- Centres the rotor of a flooded thruster motor and holds it in when the boat goes astern.
- Datum: outer face of the aft bearing's inner ring; aft is positive.
- Two ball bearings of 4 mm bore. The forward one's outer face is at −48 mm.
- Rotor cap: 4.00 mm bore from 0 to 7 mm, to be fixed firmly and run true.
- Behind the cap: a space 5.8 mm wide and 1.4 mm deep.
- A collar with a set screw, 5.5 mm long, sits against the forward bearing. A cover closes the space at −55 mm.
- Going ahead, the cap pushes on the aft bearing directly. Going astern, up to 39 N pulls through this part.
- The propeller is driven by the cap. Up to 8,000 rpm, in river water. 240 a year.

No drive torque passes through here, so a 4 mm shaft is ample. What matters is fit, and a positive hold astern.

It is turned from 316, which lives in fresh water without a coating, and ground on two diameters. The long journal is 3.99 mm, so it slides through both 4 mm bearings. From 0.5 mm behind the aft bearing it steps up to 4.02 mm, a 0.02 mm press in the cap's bore over 6.5 mm. The step stays clear of the bearing.

I don't trust the press alone with the astern pull. A head of 4.8 mm, 1 mm thick, bears on the cap's back: 39 N on 5.4 mm² is about 7 MPa. It fits the space behind the cap.

At the collar the set screw, at −51 mm, sits on a milled flat, 4 mm long and 0.4 mm deep, closed at both ends. On a plain round journal it would hold by friction alone, and its burr would jam in the forward bearing, with 0.01 mm of play, when the shaft is drawn out. On the flat the burr stays below the journal, and if the screw slips astern, the flat's forward end stops against it after about 0.5 mm. The flat leaves the M3 screw 0.5 mm either way, so the collar can still be set against the bearing.

The forward end stops at −54 mm, 0.5 mm beyond the collar, with a 0.3 mm chamfer to start the bearings. Overall length is 62 mm.

The part in FreeCAD (millimetres):

```python
"""Shaft. The press seat centres the rotor; the head takes its pull astern.

x runs aft; the brief's datum, the outer face of the aft bearing's inner ring, lies at x = 25 (CAP_HUB_X).
"""

import FreeCAD as App
import Part
from FreeCAD import Vector

TUBE_END = 24
BEARING_FLANGE_T = 1
LAND_L = 0.5
SHAFT_RUN_D = 3.99
SHAFT_PRESS_D = 4.02
SHAFT_FRONT = -29
SHAFT_HEAD_D = 4.8
SHAFT_HEAD_T = 1
SHAFT_FLAT_X = -26  # middle of the flat, under the collar's set screw
SHAFT_FLAT_L = 4
SHAFT_FLAT_DEPTH = 0.4
CAP_END = 32
CAP_HUB_X = TUBE_END + BEARING_FLANGE_T
SHAFT_STEP_X = CAP_HUB_X + LAND_L


def turned(*profile):
    """A solid of revolution about x, from (x, radius) points."""
    points = [Vector(x, r, 0) for x, r in profile]
    face = Part.Face(Part.makePolygon(points + points[:1]))
    return face.revolve(Vector(0, 0, 0), Vector(1, 0, 0), 360)


run, press, head, end = SHAFT_RUN_D / 2, SHAFT_PRESS_D / 2, SHAFT_HEAD_D / 2, CAP_END + SHAFT_HEAD_T

shaft = turned((SHAFT_FRONT, 0), (end, 0), (end, head - 0.2), (end - 0.2, head), (CAP_END, head), (CAP_END, press), (SHAFT_STEP_X, press), (SHAFT_STEP_X, run),
               (SHAFT_FRONT + 0.3, run), (SHAFT_FRONT, run - 0.3))
flat = Part.makeBox(SHAFT_FLAT_L, 2 * SHAFT_RUN_D, SHAFT_RUN_D,
                    Vector(SHAFT_FLAT_X - SHAFT_FLAT_L / 2, -SHAFT_RUN_D, run - SHAFT_FLAT_DEPTH))
shaft = shaft.cut(flat)  # closed at both ends, so that the screw can't slide off

result = shaft
Part.show(result)
```
